Two M5 screws clamp a square aluminium tube against a solid bar in a wearable frame. The tube is 20 mm outside with 1.5 mm walls, so its walls are 17 mm apart inside and would cave in under the screws. Design the piece that stops this.

One goes round each screw, inside the tube, and is slid in from the open end before the screw passes through. The screws stand 18 mm apart along the tube. A plastic bush begins 6 mm beyond the centre of the lower one. Each screw is tightened to about 4 kN, which is the highest load the piece sees. The tube's open end faces up and has no plug, so the upper piece can be seen and can get wet. We use 100 a year.

A plain spacer round the screw carries the clamp force straight from wall to wall. I turn it from 6061 bar, in one short operation, and tumble it. Bare 6061 withstands the odd wetting, so it needs no coating.

The length is 16.7 mm, 0.3 mm less than the gap. It slides in freely, and the screw then draws the wall down on to it. The 5.5 mm bore clears an M5 screw.

The outside is 10 mm, which leaves 1 mm to the bush beyond the lower screw. Chamfers of 0.5 mm at both ends help it past the tube's edge. They leave a ring of 9 mm outside and 5.5 mm inside to bear on the wall, or 40 mm². At 4 kN that makes 100 MPa, well under the alloy's yield of about 240 MPa.

The model, in FreeCAD:

```python
"""Crush tube. Goes into the square tube ahead of its screw, which draws the wall down on to it."""

import FreeCAD as App
import Part
from FreeCAD import Vector

CLEAR = {3: 3.4, 4: 4.5, 5: 5.5}
LEAD_IN = 0.5
SLEEVE = 20
STRUT_WALL = 1.5

CRUSH_D, CRUSH_LENGTH = 10, SLEEVE - 2 * STRUT_WALL - 0.3
CRUSH_TUBE = [(CLEAR[5], 0), (CRUSH_D - 2 * LEAD_IN, 0), (CRUSH_D, LEAD_IN), (CRUSH_D, CRUSH_LENGTH - LEAD_IN), (CRUSH_D - 2 * LEAD_IN, CRUSH_LENGTH), (CLEAR[5], CRUSH_LENGTH)]

points = [Vector(d / 2, 0, at) for d, at in CRUSH_TUBE]
outline = Part.Face(Part.makePolygon(points + points[:1]))
body = outline.revolve(Vector(0, 0, 0), Vector(0, 0, 1), 360)

result = body
Part.show(result)
```
